Hose pressure moves this part, which opens a bypass through a stem. Depths are from the closed upper end of its bore.

- Bore: 17.5 mm, 15.5 mm deep, opening into an 18.65 mm room below. A 4 mm drilling feeds water in from the side at a depth of 1 mm.
- At rest the part is pulled up against the bore's end. It travels 2.5 mm down.
- Stem: 9.95 mm down to a collar face at 7 mm, then M8. An O-ring on the stem, 3.1 to 5.5 mm deep, seals inside this part.
- M8 nut: 13 mm hexagon, tightened from below with a socket too wide for the bore.
- Bore seal: O-ring 13.1 x 2.62 mm and two back-up rings 1.3 mm thick.
- Load: 3.24 kN down at 200 bar, 4.86 kN at the 300 bar proof; water to 75 °C.
- Annual quantity: 20,000.

The piston is turned from 303 stainless steel, with bore and outside cut in one chucking so that the seals run true. Its 17.45 mm lands leave 0.05 mm in the bore.

A groove 13.2 mm at its floor and 6.2 mm wide holds the O-ring between both back-up rings, with an 18% squeeze. The stem's counterbore, 10 mm wide and 7 mm deep, reaches under that groove and leaves a 1.6 mm wall.

On top, a 14 mm hub stands 2.5 mm high. It meets the end of the bore and keeps a ring of space open round it, so water from the side drilling can reach the piston at rest. A 2 mm foot below brings the nut's face level with the mouth of the bore, where the socket has the wider room.

CAD program (CadQuery, mm):

```python
"""Piston. z runs up from the underside of the foot; at rest the bore's closed end is at z = 15.5."""

from math import radians, tan
import cadquery as cq

BREAK = 0.3
PLAY = 0.05
LEAD = 0.4
TAN30 = tan(radians(30))
THICK_GROOVE = 3.6
BACKUP_T = 1.3
BORE_D = 17.5
STEM_BORE_D = 10
PISTON_L, PISTON_LAND, PISTON_GROOVE_D = 15.5, 2.5, 13.2
PISTON_HUB_D, PISTON_HUB, PISTON_FOOT = 14, 2.5, 2  # the foot brings the nut down into the bypass room
PISTON_CUP, PISTON_HOLE_D = 7, 8.1
PISTON_GROOVE = PISTON_FOOT + PISTON_LAND


def turned(outline):
    """Revolves an outline of (radius, height), closed along the axis, about z."""
    points = [(0, outline[0][1]), *outline, (0, outline[-1][1])]
    return cq.Workplane("XZ").polyline(points).close().revolve(360, (0, 0), (0, 1))


def bored(d, depth, z, lead):
    """A flat-bottomed hole down from z, with a 30 degree lead-in."""
    return turned([(d / 2 + lead, z), (d / 2, z - lead / TAN30), (d / 2, z - depth)])


def grooved(d, z, width):
    """A groove down to diameter d, from z upward."""
    return cq.Workplane("XY", origin=(0, 0, z)).circle(1.5 * d).circle(d / 2).extrude(width)


def piston_outline():
    rim, hub, top = (BORE_D - PLAY) / 2, PISTON_HUB_D / 2, PISTON_L - PISTON_HUB
    return [(hub - BREAK, 0), (hub, BREAK), (hub, PISTON_FOOT), (rim - BREAK, PISTON_FOOT), (rim, PISTON_FOOT + BREAK),
            (rim, top - BREAK), (rim - BREAK, top), (hub, top), (hub, PISTON_L - BREAK), (hub - BREAK, PISTON_L)]


piston = (
    turned(piston_outline())
    .cut(grooved(PISTON_GROOVE_D, PISTON_GROOVE, THICK_GROOVE + 2 * BACKUP_T))
    .cut(bored(STEM_BORE_D, PISTON_CUP, PISTON_L, LEAD))
    .cut(cq.Workplane("XY").circle(PISTON_HOLE_D / 2).extrude(PISTON_L))
)

result = piston
```
